- A plate between one diaphragm valve and its manifold block that meters a steady trickle of inert gas: 0.35 to 0.7 standard l/min of nitrogen from 2 bar absolute into vacuum.
- Both faces take the 1.5 in surface mount: 38.2 square, M5 screws on a 30.2 square, three ports of 4.6 in line at 7.75 pitch.
- The gas rises through the centre port to the valve's seat and must be metered there. The two side ports serve the valve's chamber and must stay fully open.
- Metal C-seals at every port, top and bottom, sit in counterbores 7.4 × 0.6. A 0.1 mm seal carrier lies on each face.
- M5 × 22 screws pass through the valve's 8 mm flange and this plate, and need at least 6 mm of thread in the block.
- Vacuum to 10 bar, up to 200 °C, wetted surface Ra 0.25 µm.
- 200 a year.

A 0.2 mm hole does the metering. Ideal choked nitrogen flow through its 0.031 mm² from 2 bar absolute is 0.70 l/min; with a discharge coefficient of 0.78 that is 0.55 cold, and about 0.44 at 180 °C. By the same sum a 0.15 mm hole would give 0.31 cold and 0.25 hot, both below the range. The flow is still to be tested.

So fine a drill cannot go through the whole plate. A 4.6 mm hole therefore comes down 4.35 from the top, and its point and the lower counterbore leave 0.56 mm for the small drill. The side ports run through at 4.6.

The plate is milled from 316L, with flat faces for the seals, then micro-drilled. At 6.35 thick it leaves the screws 22 − 8 − 0.2 − 6.35 = 7.45 mm of thread. The screw holes are 5.6.

CAD program (build123d, mm):

```python
"""Spacer."""

from math import radians, tan
from build123d import *

POINT = 140
FLANGE = 38.2
FLANGE_CORNER = 0.5
BOLT_SQUARE, BOLT_HOLE = 30.2, 5.6
PORT_D, PORT_OFFSET, SEAL_BORE, SEAL_DEEP = 4.6, 7.75, 7.4, 0.6
SIDES = (0, 1, -1)
PORTS = [(side * PORT_OFFSET, 0) for side in SIDES]
SPACER_T = 6.35
ORIFICE_D, ORIFICE_FLOOR = 0.2, 2               # meters 0.55 standard litres of nitrogen a minute from 2 bar absolute
UP = (Align.CENTER, Align.CENTER, Align.MIN)


def rod(d, z0, z1, mode=Mode.ADD):
    with Locations((0, 0, z0)):
        Cylinder(d / 2, z1 - z0, align=UP, mode=mode)


def bore(d, z0, z1):
    rod(d, z0, z1, Mode.SUBTRACT)


def turned(*points, mode=Mode.ADD):
    """Revolves a half section, given as (diameter, z)."""
    with BuildSketch(Plane.XZ) as half:
        Polygon(*[(d / 2, z) for d, z in points], align=None)
    revolve(half.sketch.faces(), Axis.Z, mode=mode)


def point_length(d):
    return d / 2 / tan(radians(POINT / 2))


def drilled(d, deep):
    """A blind hole down from z = 0, with the drill's point."""
    with BuildPart() as drill:
        turned((0, 0), (d, 0), (d, -deep), (0, -deep - point_length(d)))
    add(drill.part, mode=Mode.SUBTRACT)


def flange_plate(thick):
    with BuildSketch() as outline:
        Rectangle(FLANGE, FLANGE)
        chamfer(outline.vertices(), FLANGE_CORNER)
        with GridLocations(BOLT_SQUARE, BOLT_SQUARE, 2, 2):
            Circle(BOLT_HOLE / 2, mode=Mode.SUBTRACT)
    extrude(outline.sketch, thick)


with BuildPart() as spacer:
    flange_plate(SPACER_T)
    with Locations(*PORTS):
        bore(SEAL_BORE, 0, SEAL_DEEP)
        bore(SEAL_BORE, SPACER_T - SEAL_DEEP, SPACER_T)
    with Locations(*PORTS[1:]):
        bore(PORT_D, 0, SPACER_T)
    with Locations((0, 0, SPACER_T)):
        drilled(PORT_D, SPACER_T - ORIFICE_FLOOR)
        bore(ORIFICE_D, -SPACER_T, 0)

result = spacer.part
```
